- Job: carry the guides of a dispenser's moving table. 300 a year.
- Datum: rail seat, centre line, middle of length; plus is forward.
- Below: a deck on three cross members, its top 5 under the seat. M4 threads at 249, 5 and -224, 37 each side; 4 mm dowels at 240 and -233, 37 to the right as seen from the front.
- Two rails, 12 x 490, centred 27 each side and at -18 lengthwise; M3 screws every 25. They must lie parallel without gauging.
- End plates at ±268: M3 screws 44.3 each side, 4 above the seat.
- Belt anchor: stands on the floor from 232 to 263, 23 each side; M4 screws at 252, 17.5 each side.
- Home sensor: M2.5 screws at -255.5, 3.5 each side; its lead goes down at -261.5.
- The carriage's wings pass 10.5 above the seat, outside 41.
- Load: 13 kg of table and work, centred 60 behind the carriage; 125 N of belt pull.

But for the shoulders, the section is constant over 536 mm, so it is extruded in 6063-T6 and sawn. Only the faces that guide the table are milled, and the shoulders are cut away forward of 231, where the belt anchor stands.

The floor is 5 thick and 96 wide. A rib 7 wide runs along each edge. It stops at 9.5, 1 mm under the carriage's wings, and gives the M3 end threads enough metal.

Inside each rail stands a shoulder 2.5 wide and 1.2 high. Seats and shoulders are cut in one holding, so a rail pushed against its shoulder is parallel to the other.

The two dowels are 473 apart, in separate cross members, and would have less than 0.02 play in round 4.02 holes. Their spacing cannot be held that closely, so with two round holes the body might not go down on both. Only the hole at 240 is round; the one at -233 is a slot 4.02 wide and 5 long, lengthwise. It lets the spacing err by nearly 0.5 either way, more than the 0.25 that the M4 screws have in their 4.5 holes, and its sides still keep the body straight.

Between cross members 244 apart, 128 N straight over the carriage would bend the body about 128 x 244³ / (48 x 70,000 x 7,475) = 0.07 mm. The load is centred 60 behind the carriage, which raises this to 128 x (76 x (3 x 244² - 4 x 76²) + 60 x (3 x 244² - 12 x 76²)) / (48 x 70,000 x 7,475) = 0.09 mm at mid-span, with the carriage 76 behind the front member. The steel rails, not counted here, reduce that.

CAD program (CadQuery, mm):

```python
"""Y body."""

import cadquery as cq


def pm(half, middle=0):
    return (middle - half, middle + half)


def grid(firsts, seconds):
    return [(a, b) for a in firsts for b in seconds]


def row(count, pitch, middle=0):
    return [middle + (k - (count - 1) / 2) * pitch for k in range(count)]


def about(middle, points):
    return [(middle[0] + a, middle[1] + b) for a, b in points]


PITCH = {2.5: 0.45, 3: 0.5, 4: 0.7, 5: 0.8, 6: 1}
CLEAR = {2.5: 2.9, 3: 3.4, 4: 4.5, 5: 5.5, 6: 6.6}
PIN_PRESS = 0.02
SLIP = {d: round(d + PIN_PRESS, 2) for d in (3, 4, 5)}
MEMBERS_Y = (15, 259, 488)
DOWELLED_Y = MEMBERS_Y[::2]
TRAVEL, OVERRUN, CARRIAGE_L = 400, 2, 70
STROKE_END = (TRAVEL + CARRIAGE_L) / 2
MGN12 = dict(rail=(490, 12, 8), pitch=25, count=19)
RAILS_Y, RAIL_SCREWS_X = pm(27), row(MGN12["count"], MGN12["pitch"])
SHOULDER_W = 2.5
SHOULDER_H = 1.2
SHOULDER_Y = RAILS_Y[1] - MGN12["rail"][1] / 2
LIP_Y = 41
LIP_Z = 9.5
BUFFER_H = 13
BUFFER_X = STROKE_END + OVERRUN + BUFFER_H
HOME_VANE = CARRIAGE_L / 2 + 8.5
SENSOR_AT = (-TRAVEL / 2 - HOME_VANE, 0)
SENSOR_SCREWS = grid([-6], pm(3.5))
SENSOR_LEAD_HOLE = 6.3
Y_BODY_L = 536
Y_BODY_W = 96
Y_FLOOR = 5
Y_CENTRE = 264
Y_MID = -18
Y_END = Y_BODY_L / 2
Y_FLOOR_SCREWS_Y = pm(37)
Y_FLOOR_SCREWS = grid([Y_CENTRE - y for y in MEMBERS_Y], Y_FLOOR_SCREWS_Y)
Y_DOWEL_AT = (37, 9)  # on a cross member
Y_DOWELS = about(Y_DOWEL_AT, grid([0], DOWELLED_Y))
Y_DOWEL_SLOT = 5  # length of the rear dowel's slot
Y_BODY_PORTS = grid(pm(44.3), [4])
ANCHOR_X = Y_MID + BUFFER_X
ANCHOR_SCREWS = grid([20], pm(17.5))


def mirrored(half):
    """The corners of a symmetric outline from those of its right half."""
    return [*half, *((-a, b) for a, b in reversed(half))]


def tapped(body, size, plane, points, depth):
    """Blind threads; the tap drill runs three pitches deeper."""
    pitch = PITCH[size]
    return (
        body.copyWorkplane(cq.Workplane(plane))
        .pushPoints(points)
        .cboreHole(size - pitch, size, depth, depth + 3 * pitch)
    )


def guide_seats(body, mid, floor, span):
    """The rails' shoulders, and threads for rails and home sensor in a belt axis's floor."""
    return (
        body.copyWorkplane(cq.Workplane("XY"))
        .pushPoints(grid([sum(span) / 2], pm(SHOULDER_Y - SHOULDER_W / 2)))
        .rect(span[1] - span[0], SHOULDER_W)
        .extrude(SHOULDER_H)
        .copyWorkplane(cq.Workplane("XY"))
        .pushPoints(about((mid, 0), grid(RAIL_SCREWS_X, RAILS_Y)))
        .hole(3, floor)
        .pushPoints(about((mid, 0), about(SENSOR_AT, [(-x, y) for x, y in SENSOR_SCREWS])))
        .hole(2.5, floor)
    )


body = (
    cq.Workplane("YZ")
    .polyline(mirrored([(Y_BODY_W / 2, -Y_FLOOR), (Y_BODY_W / 2, LIP_Z), (LIP_Y, LIP_Z), (LIP_Y, 0)]))
    .close()
    .extrude(Y_END, both=True)
    .edges("|X and >Z")
    .fillet(1)
)
body = guide_seats(body, Y_MID, Y_FLOOR, (-Y_END, ANCHOR_X - 1))

front_dowel, rear_dowel = [(Y_CENTRE - y, x) for x, y in Y_DOWELS]
body = (
    body.copyWorkplane(cq.Workplane("XY"))
    .pushPoints(about((Y_MID, 0), [SENSOR_AT]))
    .hole(SENSOR_LEAD_HOLE, Y_FLOOR)
    .pushPoints([front_dowel])
    .hole(SLIP[4], Y_FLOOR)
    .pushPoints([rear_dowel])
    .slot2D(Y_DOWEL_SLOT, SLIP[4])  # takes up the cross members' spacing
    .cutBlind(-Y_FLOOR)
    .pushPoints(Y_FLOOR_SCREWS)
    .hole(CLEAR[4], Y_FLOOR)
    .pushPoints(about((ANCHOR_X, 0), ANCHOR_SCREWS))
    .hole(4, Y_FLOOR)
)
for side in (-1, 1):
    end = cq.Plane(origin=(side * Y_END, 0, 0), xDir=(0, side, 0), normal=(side, 0, 0))
    body = tapped(body, 3, end, Y_BODY_PORTS, 9)

result = body
```
